We need 60 petrol tanks a year, each holding at least 6 litres, for a drone that carries its fuel between the hub's floor and the engine. From the tank's centre, two straps 20 mm wide pass round it at 60 mm fore and aft and pull it up against foam; uprights limit it to 400 mm in length and 460 mm in width, and about 110 mm of height is free. It takes two bought weld-on elbow necks with a 25 mm bore and 46 mm flange, one on each side, and a weld-on vent of 20 mm diameter in the roof, whose float stops filling 8 mm below it. Snatches reach 2.5 g, with engine vibration throughout.

Rotational moulding gives a seamless hollow body from a simple two-part mould, which fits 60 a year. HDPE stands up to petrol and can be welded to the bought necks and vent.

The tank is 300 × 320 × 92 mm outside with a 3 mm wall. That holds about 7.6 litres, or about 7 up to the float. Edges are rounded at 20 mm so that the powder builds an even wall.

Two grooves 3 mm deep run right round the body and keep the straps from wandering. Their floors are 21 mm wide for the 20 mm straps, and their rims are rounded at 8 mm.

The height also serves the necks: between the rounded edges 52 mm of flat side is left for a 46 mm flange. The necks sit 104 mm from the middle at opposite ends, clear of groove and corner. Their holes and the vent's are drilled after moulding.

The model, in CadQuery:

```python
"""Fuel tank."""

import cadquery as cq

TANK_L = 300
TANK_W = 320
TANK_H = 92
TANK_R = 20
TANK_WALL = 3
GROOVE_W, GROOVE_DEEP, GROOVE_R = 17.5, 3, 8
NECK_X = 104
NECK_BORE = 25
BREATHER_D = 20
BAND_X = 60


def tank_body(wall):
    """The tank's outside, or with wall its room: three lobes on a core, with the bands' grooves between them."""
    inner, outer = BAND_X - GROOVE_W / 2 - wall, BAND_X + GROOVE_W / 2 + wall
    width, height = TANK_W - 2 * wall, TANK_H - 2 * wall
    middle = (
        cq.Workplane("XY")
        .box(2 * inner, width, height)
        .edges("|X")
        .fillet(TANK_R - wall)
        .faces("<X or >X")
        .edges()
        .fillet(GROOVE_R - wall)
    )
    end = (
        cq.Workplane("XY", origin=(outer, 0, 0))
        .box(TANK_L / 2 - wall - outer, width, height, centered=(False, True, True))
        .edges("|X or >X")
        .fillet(TANK_R - wall)
        .faces("<X")
        .edges()
        .fillet(GROOVE_R - wall)
    )
    core = (
        cq.Workplane("YZ")
        .rect(width - 2 * GROOVE_DEEP, height - 2 * GROOVE_DEEP)
        .extrude(outer + GROOVE_R, both=True)
        .edges("|X")
        .fillet(TANK_R - GROOVE_DEEP - wall)
    )
    return core.union(middle).union(end).union(end.mirror("YZ"))


tank = tank_body(0).cut(tank_body(TANK_WALL))
for s in (-1, 1):
    neck = cq.Workplane("XZ", origin=(s * NECK_X, 0, 0)).circle(NECK_BORE / 2).extrude(-s * TANK_W)
    tank = tank.cut(neck)
breather = cq.Workplane("XY").circle(BREATHER_D / 2).extrude(TANK_H)

result = tank.cut(breather)
```
